From the valve of a water-jet head, water at 390 MPa has to reach the orifice. The valve's lower face is the datum.

The valve has an M14 × 1.5 thread and, at its inner end, a 60° conical seat. The tube's end lies 26 mm above the datum. Below the valve, a clamp with a reamed 14 mm bore grips the tube over the first 64 mm. The orifice comes in a mount 11 mm across, with a 90° cone on its upper side, and a nut with an M14 × 1.5 thread presses it on. The orifice must sit at least 140 mm below the datum, to reach into moulded panels, and on the tube's axis.

The pressure goes on and off with every cut. Orifices are changed often. We make 300 heads a year.

Valve, clamp and nut all ask for 14 mm, so the tube keeps that diameter over its whole length of 180 mm, but for two flats. The orifice then sits 154 mm below the valve.

A 4 mm bore leaves 5 mm of wall. In cold-drawn 316 with a yield of 520 MPa, the whole wall yields only at 1.155 × 520 × ln 3.05 = 670 MPa, even at the threads' 12.2 mm root. Every tube is proof tested at 560 MPa.

That sum is for a single load. The bore's surface yields much sooner, at 520 × (1 − 1/3.5²) / 1.732 = 276 MPa, so the proof test strains it past yield and leaves it in compression. This slows the cracks that pressure going on and off starts there, but how many cuts a tube stands is not yet known. Sample tubes must be cycled between 0 and 390 MPa until they crack, and tubes in use replaced well before that count.

Both ends seal metal to metal, with no soft ring to wear. The upper end is a cone of about 60°, from 14 mm down to 6 mm. The lower end has a 90° seat, 7 mm at its mouth, which seals the orifice mount and centres it on the bore.

The upper thread is 30 mm long and the lower 20 mm. The tube is turned from thick-walled pressure tube, its flats are milled, and it is passivated.

To hold 390 MPa on even the 6 mm end of its cone takes 11 kN, or about 30 N m at the thread, and a spanner finds no hold on a round tube. So this one has two flats 12 mm across and 15 mm long, from 70 to 85 mm below the datum, between clamp and nut. They also hold the tube while the nut is turned. The 4 mm of wall left there yields at 1.155 × 520 × ln 3 = 660 MPa, still above the proof test. The bore's surface yields there at 267 MPa instead of 276, so the sample tubes must have the flats too.

The part in CadQuery (millimetres):

```python
"""Nozzle tube. Z points down, from the valve to the orifice; the valve's lower face is at z = 46."""

import cadquery as cq

NOZZLE_D = 14
NOZZLE_Z = (20, 200)
NOZZLE_BORE = 4
TUBE_FLATS, TUBE_FLATS_Z = 12, (116, 131)  # a spanner holds the tube here, between clamp and nut
SEAL_LANDS, SEAL_CONES, ORIFICE_SEAT = (6, 10), (7, 2), 7  # the tube seals metal to metal: by a 60 degree cone in the valve, and by a 90 degree seat that centres the orifice


NOZZLE_TUBE = [(NOZZLE_BORE / 2, NOZZLE_Z[0]), (SEAL_LANDS[0] / 2, NOZZLE_Z[0]), (NOZZLE_D / 2, NOZZLE_Z[0] + SEAL_CONES[0]), (NOZZLE_D / 2, NOZZLE_Z[1] - SEAL_CONES[1]),
               (SEAL_LANDS[1] / 2, NOZZLE_Z[1]), (ORIFICE_SEAT / 2, NOZZLE_Z[1]), (NOZZLE_BORE / 2, NOZZLE_Z[1] - (ORIFICE_SEAT - NOZZLE_BORE) / 2)]

flats = (
    cq.Workplane("XY", origin=(0, 0, sum(TUBE_FLATS_Z) / 2))
    .pushPoints([(s * NOZZLE_D, 0) for s in (-1, 1)])
    .box(2 * NOZZLE_D - TUBE_FLATS, NOZZLE_D, TUBE_FLATS_Z[1] - TUBE_FLATS_Z[0])
)

tube = cq.Workplane("XZ").polyline(NOZZLE_TUBE).close().revolve(360, (0, 0), (0, 1)).cut(flats)

result = tube
```
